The foot of a floor-standing robot arm; 300 a year. It carries the first joint's actuator and takes in all cables. Measure from the floor and the joint's vertical axis, with x forward.

- Floor: four M12 anchors on a 196 mm square.
- Actuator: a 204 mm flange rests at 96 mm height, with sixteen M6 screws on a 188 mm circle, the first at 11.25°, and a 6 mm dowel at x = −94. Below the flange a 163.84 mm barrel reaches down to 85.5 mm and a 144 mm one to 70.5 mm.
- Connector plate: 144 × 122 mm, upright at x = −164, centred at y = −36 and 68 mm high, with M4 screws at 0 and ±66 across, ±55 up. Cables run from it to the axis, under the actuator.
- Load: 432 N m tipping and 432 N m twisting, with up to 70 kg above.
- Room: 350 × 260 mm of floor. The arm sweeps everything above 160 mm.
- Oil mist; must be liftable and earthed.

The base stands still, so weight costs little here and stiffness counts. Cast iron suits that, and a sand core forms the drum, the connector box and the cable way between them in one piece. The drum is 208 mm across at the floor with 8 mm walls, and closes in at the top to a ring 17 mm thick, which takes the threads on the 188 mm circle. Outer walls have 1.5° of draft.

Only the faces that mate are machined: the floor, the seat at 96 mm with its 164 mm bore, the plate's face and the spots on the foot. Tipping at 432 N m is worst over a corner, where the 277 mm diagonal puts 1.6 kN on one anchor, so a foot 15 mm thick under the washers is ample. The box rises to 136 mm, clear of the sweep, and starts outside the actuator's flange. Its opening is 120 × 98 mm, which leaves a 12 mm rim for the plate's M4 threads. Four M8 threads take lifting eyes, and an M6 thread on the foot takes the earth wire.

The part in CadQuery (millimetres):

```python
"""Base."""

import math
import cadquery as cq

DOWEL_D, DOWEL_DEPTH = 6, 5.5
FRAME_DOWEL_AT = 90
LEAD = 0.5
BASE_FLANGE_D = 204
BASE_CIRCLE = 188
BASE_BOLTS = 16
BASE_PILOT = 164
STOCK = 2
FOOT, FOOT_T, FOOT_R, ANCHOR, ANCHOR_D = 228, 15, 18, 196, 14
FOOT_DOWELS, FOOT_DOWEL_D, EARTH_AT = [(48, -104.5), (-48, 104.5)], 6, (-48, -104.5)
EYES, EYE_M, EYE_SEAT = [(x, y) for x in (-68, 68) for y in (-103, 103)], 8, 21  # threads for the four DIN 580 eyebolts that the folded arm is lifted by
DRUM_D, DRUM_Z, BASE_WALL, BASE_DRAFT = 208, 96, 8, 1.5
NOSE_W, NOSE_Z, VENT_D, VENT_AT = 136, 82, 6, (-38, 24)
BOX_X, BOX_Z = -164, 136
BOX_PLAN = [(BOX_X - 5.4, -116, 6), (-126, -116, 16), (-103, -64, 14), (-103, 44, 12), (BOX_X - 5.4, 44, 6)]
PLATE_Y = -36
PLATE_Z = 68
PLATE_W = 144
PLATE_H = 122
PLATE_RIM = 12
PLATE_SCREWS = [(x, y) for x in (-66, 0, 66) for y in (-55, 55)]
PITCH = {4: 0.7, 6: 1}


def level(z):
    return cq.Workplane("XY", origin=(0, 0, z))


def outline(corners, at):
    """A polygon; a third number rounds that corner."""
    points = [cq.Vector(c[0], c[1], 0) for c in corners]
    wire = at
    for i, c in enumerate(corners):
        p = points[i]
        go = wire.lineTo if i else wire.moveTo
        if len(c) == 2:
            wire = go(p.x, p.y)
            continue
        r = c[2]
        u = (points[i - 1] - p).normalized()
        v = (points[(i + 1) % len(points)] - p).normalized()
        half = u.getAngle(v) / 2
        start = p + u * (r / math.tan(half))
        end = p + v * (r / math.tan(half))
        middle = p + (u + v).normalized() * (r / math.sin(half) - r)
        wire = go(start.x, start.y).threePointArc((middle.x, middle.y), (end.x, end.y))
    return wire.close()


def turned(profile, z=0):
    """Revolves a profile of (radius, height) about the Z axis."""
    return outline(profile, cq.Workplane("XZ", origin=(0, 0, z))).revolve(360, (0, 0, 0), (0, 1, 0))


def disc(d, z0, z1, at="XY", places=((0, 0),)):
    return cq.Workplane(at).workplane(offset=min(z0, z1)).pushPoints(list(places)).circle(d / 2).extrude(abs(z1 - z0))


def drilled_depth(m, depth):
    return depth + round(2 * PITCH[m], 1)


def tapped(m, depth, at, places):
    """Blind threads that run down from a plane."""
    return disc(m, 1, -depth, at, places).union(disc(m - PITCH[m], 0, -drilled_depth(m, depth), at, places))


def reamed(d, depth, at, places):
    """Blind holes for pins that run down from a plane."""
    return disc(d, 1, -depth, at, places).union(disc(d - 0.2, 0, -depth - 0.5, at, places))


def around(d, angles):
    return [(d / 2 * math.cos(math.radians(a)), d / 2 * math.sin(math.radians(a))) for a in angles]


def spaced(count, first=0):
    return [first + 360 * k / count for k in range(count)]


def blended(a, b, radius):
    """Joins two bodies and fillets the edges where their faces meet."""
    old = cq.Compound.makeCompound(a.edges().vals() + b.edges().vals())
    return (
        a.union(b)
        .edges()
        .filter(lambda e: cq.Vertex.makeVertex(*e.positionAt(0.3).toTuple()).distance(old) > 0.01)
        .sort(lambda e: [round(v, 1) for v in e.positionAt(0.5).toTuple()])
        .fillet(radius)
    )


def drafted(profile, height, edge):
    return profile.extrude(height, taper=BASE_DRAFT).faces(">Z").edges().fillet(edge)


def rectangle(x, y, radius, at):
    return outline([(x[0], y[0], radius), (x[1], y[0], radius), (x[1], y[1], radius), (x[0], y[1], radius)], at)


PLATE, PLATE_THREAD = cq.Plane((BOX_X, PLATE_Y, PLATE_Z), (0, -1, 0), (-1, 0, 0)), 13
NOSE_FRONT = cq.Plane((FOOT / 2, 0, 0), (0, 1, 0), (1, 0, 0))


def base_blank():
    floor = level(-STOCK)
    barrel = level(-STOCK).circle(DRUM_D / 2).extrude(DRUM_Z + 2 * STOCK, taper=BASE_DRAFT)
    nose = drafted(rectangle((20, FOOT / 2 - 1.5), (-NOSE_W / 2, NOSE_W / 2), 7, level(-STOCK)), NOSE_Z + STOCK, 4)
    duct = drafted(outline([(-125, -96, 6), (-75, -50, 6), (-75, 41, 6), (-125, 41, 6)], level(-STOCK)), DRUM_Z - 2, 3)
    box = drafted(outline(BOX_PLAN, level(-STOCK)), BOX_Z + STOCK, 5)
    foot = drafted(rectangle((-FOOT / 2, FOOT / 2), (-FOOT / 2, FOOT / 2), FOOT_R, level(-STOCK)), FOOT_T + 1.5 + STOCK, 2)
    return blended(blended(barrel, nose, 4), duct, 4).union(box).union(foot)


def base_room():
    low, inner = -STOCK - 1, DRUM_D / 2 - BASE_WALL
    drum = turned([(0, low), (inner, low), (inner - 2, DRUM_Z - 17, 8), (BASE_PILOT / 2 - STOCK, DRUM_Z - 17), (BASE_PILOT / 2 - STOCK, DRUM_Z + STOCK + 1), (0, DRUM_Z + STOCK + 1)])
    nose = drafted(rectangle((20, FOOT / 2 - 1.5 - BASE_WALL), (BASE_WALL - NOSE_W / 2, NOSE_W / 2 - BASE_WALL), 6, level(low)), NOSE_Z + STOCK - BASE_WALL + 1, 4)
    box = drafted(outline([(BOX_X + 8, -108, 7), (-131, -108, 9), (-110, -62, 9), (-110, 37, 8), (BOX_X + 8, 37, 7)], level(low)), BOX_Z + STOCK - 6, 3)
    duct = drafted(outline([(-130, -84, 6), (-70, -36, 6), (-70, 33, 6), (-130, 33, 6)], level(low)), DRUM_Z - 15, 3)
    w, h = PLATE_W / 2 - PLATE_RIM, PLATE_H / 2 - PLATE_RIM
    window = rectangle((-w, w), (-h, h), 6, cq.Workplane(PLATE).workplane(offset=-16)).extrude(16 + 8)
    return drum.union(nose).union(box).union(duct).union(window)


def anchors():
    return [(x * ANCHOR / 2, y * ANCHOR / 2) for x in (-1, 1) for y in (-1, 1)]


def make_base():
    top = cq.Plane((0, 0, DRUM_Z), (1, 0, 0), (0, 0, 1))
    frame_seat = cq.Plane((0, 0, DRUM_Z), (0, 1, 0), (0, 0, 1))
    foot = cq.Plane((0, 0, FOOT_T), (1, 0, 0), (0, 0, 1))
    pilot = [(0, -17.5), (BASE_PILOT / 2, -17.5), (BASE_PILOT / 2, -LEAD), (BASE_PILOT / 2 + LEAD, 0), (0, 0)]
    return (
        base_blank()
        .cut(base_room())
        .cut(disc(600, -10, 0))
        .cut(cq.Workplane(PLATE).box(200, 200, 20, centered=(True, True, False)))
        .cut(disc(BASE_FLANGE_D + 1, 0, 5, top))
        .cut(turned(pilot, DRUM_Z))
        .cut(tapped(6, 11, top, around(BASE_CIRCLE, spaced(BASE_BOLTS, 180 / BASE_BOLTS))))
        .cut(reamed(DOWEL_D, DOWEL_DEPTH, frame_seat, around(BASE_CIRCLE, [FRAME_DOWEL_AT])))
        .cut(disc(ANCHOR_D, 0, FOOT_T + 2, places=anchors()))
        .cut(disc(26, 0, 2, foot, anchors()))
        .cut(disc(FOOT_DOWEL_D, 0, FOOT_T + 2, places=FOOT_DOWELS))
        .cut(disc(EYE_M, 0, FOOT_T + 2, places=EYES))
        .cut(disc(EYE_SEAT, 0, 2, foot, EYES))
        .cut(disc(VENT_D, 0, -BASE_WALL - 6, NOSE_FRONT, [VENT_AT]))
        .cut(disc(14, 0, 2, foot, [EARTH_AT]))
        .cut(tapped(6, 10, foot, [EARTH_AT]))
        .cut(tapped(4, PLATE_THREAD, PLATE, PLATE_SCREWS))
    )


result = make_base()
```
